A tray for a cart's battery and power electronics, hung between and under two 35 mm square rails. 300 a year; wheel spray from below.

Datum: the tray's middle, at the rails' undersides; x forward, y left.
- Rails: inner faces at y = ±145, M4 nuts underneath at x = 0 and ±135, y = ±162.5.
- A flat-rimmed lid seals at z = 35, on the rails and the tray's ends, with one M4 screw at each end, x = ±155.5.
- Battery 150 x 200 x 44 mm, 2.7 kg, at x = -60; strap studs M4 at x = -100 and -20, y = ±116.
- Contactor: M4 at (103, ±26). Two driver boards: M3 on 100 x 86 mm, centred at (80, ±88).
- Reached from below: breaker, 30 x 16 mm, at (-60, 116), with M3 screws 21 mm either side; M12 fuse holders at (7, 112) and (7, 133).
- End walls, z = 15: M19 sockets at y = ±122 on both; 25 mm grommets at y = ±30 in front.
- Front motor cables, 7 mm: they run across under the floor at x = 110, each held at y = ±160 by a 3.6 mm tie through two holes.

The rails can serve as the tray's long walls, so I fold only the ends up between them. It is one blank of 1.5 mm DC01, laser-cut with all its openings and bent without special tools.

The floor is 290 x 348 mm and runs under the rails, where six M4 screws hold it on spacers. Its rims are 12 mm high and stop just short of the rails. The end walls are 288 mm wide, 1 mm clear of each rail. They rise to the rails' tops and turn outward in 20 mm lips, which gives the lid one level seat all round. The open corners and the gaps at the rails need sealer. So do the four 7 mm holes for the cable ties: they open into the tray, and a tie of 3.6 x 1.2 mm leaves about 34 of each hole's 38 mm² open to the spray. I have them filled from below with the same polyurethane sealer as the corners, round the ties, once these are drawn tight. Whoever changes a front motor cable cuts the sealer out with the tie and fills the holes again.

Studs and standoffs are pressed into plain round holes, so the floor needs no welding. The breaker and fuses look down through the floor and can be worked without opening the lid.

The model, in build123d:

```python
"""Belly tray. z = 0 is the floor's underside, 12.5 below the rails' undersides.
Its corners, its seams to the rails, its tie holes and the looms in their grommets are closed with polyurethane sealer"""

from build123d import *

RAIL = 35
RAIL_Y = 162.5
RAIL_Z = 218.5
RAIL_TOP = RAIL_Z + RAIL / 2
CROSS_L = 2 * RAIL_Y - RAIL
CABLE_Y = 122
LOOM_GROMMET = (25, 19, 31)  # hole, bore, flange; the looms' largest plug is 18.2 over its corners
TIE_HOLE = 7
TIE_HOLES = (-6.5, 6.5)
FRONT_TIE = (110, 160)
SHEET, BEND_R, SEAM = 1.5, 1.5, 0.2
BEND = SHEET + BEND_R
TRAY_L = 290
TRAY_W = 348
TRAY_Z = 188.5
TRAY_SIDE_H = 12
TRAY_SCREWS_X = (-135, 0, 135)
TRAY_END_H, TRAY_LIP = RAIL_TOP - TRAY_Z, 20  # the end walls rise between the rails and turn outward, level with their tops
TRAY_INLET_Z, LOOM_Y = 27.5, 30
MOTOR_SOCKET_D = 19
LID_SCREW_X = 155.5
BATTERY_X = -60
STRAP_OFFSET = 40
STRAP_STUD_Y = 116
STRAPS_X = (BATTERY_X - STRAP_OFFSET, BATTERY_X + STRAP_OFFSET)
CONTACTOR_X, LUG_Y = 103, 26
BREAKER_AT = (BATTERY_X, 116)
BREAKER_WINDOW = (30, 16)
BREAKER_SCREWS_X = (-21, 21)
FUSES_AT = ((7, 112), (7, 133))
FUSE_HOLDER_D = 12
DRIVER_AT = (80, 88)
DRIVER_HOLES = (100, 86)
CLEAR = {3: 3.4, 4: 4.5, 5: 5.5, 6: 6.6, 8: 9}  # ISO 273 clearance holes
CLINCH_NUT = {3: (4.2, 6.3, 1.5), 4: (5.4, 7.9, 2), 6: (8.7, 11, 4)}  # shank, body, height
RIVET_NUT = (6, 9, 1, 11, 4.5, 4.7)  # M4: hole, head, head height, length, thread, neck
UP = (Align.CENTER, Align.CENTER, Align.MIN)


def flange(at, out, up, width, height, wider=0, thick=SHEET, radius=BEND_R):
    """A square bend and its leg. at: middle of the edge where the flat ends, on the outer face; out: away from the flat; up: the way it folds."""
    with BuildPart() as leg:
        side = Plane(at, x_dir=out, z_dir=Vector(out).cross(Vector(up)))
        with BuildSketch(side):
            with Locations((0, radius + thick)):
                Circle(radius + thick)
                Circle(radius, mode=Mode.SUBTRACT)
            Rectangle(radius + thick, radius + thick, align=(Align.MIN, Align.MIN), mode=Mode.INTERSECT)
        extrude(amount=width / 2, both=True)
        if height > radius + thick:
            with BuildSketch(side):
                with Locations((radius, radius + thick)):
                    Rectangle(thick, height - radius - thick, align=(Align.MIN, Align.MIN))
            extrude(amount=width / 2 + wider, both=True)
    return leg.part


def bores(diameter, places, along, length):
    """Round bars to cut holes with, from each place along a direction."""
    with BuildPart() as bars:
        with Locations(*[Plane(p, z_dir=along).location for p in places]):
            Cylinder(diameter / 2, length, align=UP)
    return bars.part


def grid(size, x=0, y=0):
    return [(x + i * size[0] / 2, y + j * size[1] / 2) for i in (-1, 1) for j in (-1, 1)]


TRAY_SCREWS = [(x, y) for x in TRAY_SCREWS_X for y in (RAIL_Y, -RAIL_Y)]
STRAP_STUDS = [(x, y) for x in STRAPS_X for y in (STRAP_STUD_Y, -STRAP_STUD_Y)]
UNIT_STUDS = [(CONTACTOR_X, y) for y in (LUG_Y, -LUG_Y)]
BREAKER_SCREWS = [(BREAKER_AT[0] + x, BREAKER_AT[1]) for x in BREAKER_SCREWS_X]
DRIVER_POSTS = [p for side in (1, -1) for p in grid(DRIVER_HOLES, DRIVER_AT[0], side * DRIVER_AT[1])]
TRAY_INLETS = [(MOTOR_SOCKET_D + 0.3, end, y) for end in (1, -1) for y in (CABLE_Y, -CABLE_Y)] + [(LOOM_GROMMET[0], 1, y) for y in (LOOM_Y, -LOOM_Y)]  # diameter, end wall, y
LID_SCREWS = TRAY_SCREWS + [(LID_SCREW_X, 0), (-LID_SCREW_X, 0)]
TRAY_TIES = [(FRONT_TIE[0] + x, side * FRONT_TIE[1]) for x in TIE_HOLES for side in (1, -1)]

with BuildPart() as tray:
    with BuildSketch():
        Rectangle(TRAY_L - 2 * BEND, TRAY_W - 2 * BEND)
        for d, places in ((CLEAR[4], TRAY_SCREWS), (4, STRAP_STUDS + UNIT_STUDS), (CLINCH_NUT[3][0], DRIVER_POSTS), (TIE_HOLE, TRAY_TIES), (CLEAR[3], BREAKER_SCREWS), (FUSE_HOLDER_D + 0.3, FUSES_AT)):
            with Locations(*places):
                Circle(d / 2, mode=Mode.SUBTRACT)
        with Locations(BREAKER_AT):
            RectangleRounded(BREAKER_WINDOW[0] + 0.5, BREAKER_WINDOW[1] + 0.5, 1, mode=Mode.SUBTRACT)
    extrude(amount=SHEET)
    for side in (-1, 1):
        add(flange((0, side * (TRAY_W / 2 - BEND), 0), (0, side, 0), (0, 0, 1), TRAY_L - 2 * BEND, TRAY_SIDE_H, BEND_R - SEAM))
        add(flange((side * (TRAY_L / 2 - BEND), 0, 0), (side, 0, 0), (0, 0, 1), TRAY_W - 2 * BEND, TRAY_SIDE_H, BEND_R - SEAM))
        with Locations((side * (TRAY_L - SHEET) / 2, 0, TRAY_SIDE_H)):
            Box(SHEET, CROSS_L - 2, TRAY_END_H - TRAY_SIDE_H - BEND, align=UP)
        add(flange((side * (TRAY_L / 2 - SHEET), 0, TRAY_END_H - BEND), (0, 0, 1), (side, 0, 0), CROSS_L - 2, TRAY_LIP))
    for d, end, y in TRAY_INLETS:
        add(bores(d, [(0, y, TRAY_INLET_Z)], (end, 0, 0), TRAY_L), mode=Mode.SUBTRACT)
    add(bores(RIVET_NUT[0], [(x, y, TRAY_END_H) for x, y in LID_SCREWS[-2:]], (0, 0, -1), SHEET), mode=Mode.SUBTRACT)

result = tray.part
```
